- Job: in a warehouse vehicle, keep electric leads away from a lift's gears on one side and a rocking wheel drive on the other, and give them something to be tied to.
- Datum: floor under the vehicle's centre; x along, y across, z up, mm.
- Carrier: a 5 mm steel frame rib, outer face at y 118, top edge at z 68.
- Lift side: a platform edge at y 112 moves up and down; gear teeth reach y 107.
- Wheel side: a gearbox comes in to y 125, up to about z 113, and about 7 mm higher when the drive rocks.
- Frame brackets stand on the rib's outer face at x -93 to -88 and x 103 to 108, up to z 54.
- Leads are 3 to 5 mm thick and run along x, most of them between z 110 and 160.
- A roller's M8 socket screw at x 0, z 142 must be reached with a key through the guard.
- Load: a hand's pull of 50 N on a lead.
- 1,200 a year.

There are 13 mm between platform and gearbox, and leads must fit beside it, so the guard has to be thin and flat. I laser-cut it from 2 mm S235, which welds straight to the steel rib.

It is 190 x 107 mm, from z 53 to 160, and laps the rib by 15 mm for the weld. Its ends lie at x -85 and 105. The 8 mm corner radius clears the bracket at the rear.

Twenty-four 5 mm holes, four columns 40 apart and six rows 15 apart, let a tie hold a lead at almost any height. They cost only laser time. A 12 mm hole at x 0, z 142 passes the key.

A pull of 50 N at the top edge bends the 92 mm that stand free by about 0.5 mm (190 wide, 2 thick), at about 36 MPa. That leaves 5.5 of the 6 mm between the inner face and the platform. A 5 mm lead with 1 mm of tie over it would rub there, so leads and tie heads go on the outer face. Beside the gearbox that face has only 5 mm free, so there the leads must pass above z 120.

CAD program (OpenSCAD, mm):

```openscad
// Loom guard. Shields the lift from the wheel's side; leads are tied along its outer face, and a key reaches the roller's screw through it.
//
// Drawn flat: x is as in the vehicle, y is the height above the floor, z the thickness.

$fn = 96;

LOOM_X = [-85, 105];
LOOM_Z = [53, 160];
LOOM_T = 2;
TIE_D = 5;
KEY_HOLE_D = 12;
TIE_HOLES = [for (x = [-60:40:100], z = [77:15:159]) if (x < LOOM_X[1] - 2 * TIE_D) [x, z]];
ROLLER_Z = 142;

module rounded(r) {
    offset(r) offset(delta = -r) children();
}

module rectangle(xs, ys) {
    translate([xs[0], ys[0]]) square([xs[1] - xs[0], ys[1] - ys[0]]);
}

module holes(places, d) {
    for (p = places) translate(p) circle(d = d);
}

linear_extrude(LOOM_T) difference() {
    rounded(8) rectangle(LOOM_X, LOOM_Z);
    holes(TIE_HOLES, TIE_D);
    holes([[0, ROLLER_Z]], KEY_HOLE_D);
}
```
